The prop of a folding book stand ends in this bar, which drops into notches and so sets the slope. It spans two prop arms, 8 mm thick and 116 mm apart inside, each with an 8.15 mm square slot on its centre line. Folded, a board lies 10.5 mm from that line.

Measured from the bar's middle, it crosses two notched arms, 8 mm thick, centred at ±37 mm. Their notches are about 6.6 mm deep at 15 mm pitch, with a 60° flank toward the notched arms' free end and a 32° flank behind. In the outermost notch the prop stands at about 52° to the notched arms, and more steeply in the others. The bar must hook in and hold 15 N on each arm, pushing it back toward the prop's pivot. 2,000 a year, used indoors.

A plain flat bar doesn't hook in: at 52° its outer face lands on the next tooth more than 2 mm before its edge reaches the notch's root. So the face that looks away from the prop's pivot gets a cove over each notched arm. Each has 5 mm radius, is 4 mm deep and about 22 mm long, and is set 2.5 mm toward the hooking edge. That leaves a lip 2.6 mm wide, which enters the notch while the tooth sits in the cove.

The bar is laser-cut from 8 mm birch plywood, and a 10 mm ball mill routes the coves. It is 20 mm wide, which keeps it 0.5 mm off the board when folded. Tabs of 8 mm fill the prop arms' slots, and the shoulders beside them set the 116 mm spacing.

Under the coves 4 mm of wood remains. Counting only that, 15 N at 25 mm from the middle of the prop arm gives 375 / (20 × 4² / 6) = 7 MPa.

The part in OpenSCAD (millimetres):

```openscad
// Catch bar. A long crossbar with two coves in the face that looks away from the pivots.

$fn = 96;

PLY = 8; // set to each batch as measured: tabs, shoulders and the coves' places follow it
ARM_W = 20;
TAB_W = 8;
TAB_CHAMFER = 0.5;
SIDE_GAP = 0.5; // on each side of a rail: two layers of PLY between a notched arm and a prop arm, carrying their pivots
FOOT_W = 82;
COVE_R = 5;
COVE_DEPTH = 4;
COVE_L = 12;
COVE_Y = 2.5;
FOOT_X = (FOOT_W - PLY) / 2;
RAIL_X = FOOT_W / 2 + SIDE_GAP + PLY;
PROP_X = RAIL_X + PLY + SIDE_GAP + PLY / 2;

// A strip with a tab at each end, for arms at arm_x on both sides of the middle.
module crossbar(arm_x, width) {
    tabs_l = 2 * arm_x + PLY;
    linear_extrude(height = PLY, center = true) {
        square([2 * arm_x - PLY, width], center = true);
        hull() {
            square([tabs_l, TAB_W - 2 * TAB_CHAMFER], center = true);
            square([tabs_l - 2 * TAB_CHAMFER, TAB_W], center = true);
        }
    }
}

// A round-ended cutter that lies along x.
module cove() {
    end = COVE_L / 2;
    rotate([0, 90, 0])
        rotate_extrude()
            intersection() {
                hull()
                    for (y = [-end, end])
                        translate([0, y]) circle(r = COVE_R);
                translate([0, -end - COVE_R])
                    square([COVE_R, 2 * (end + COVE_R)]);
            }
}

difference() {
    crossbar(PROP_X, ARM_W);
    for (x = [-FOOT_X, FOOT_X])
        translate([x, COVE_Y, PLY / 2 - COVE_DEPTH + COVE_R])
            cove();
}
```
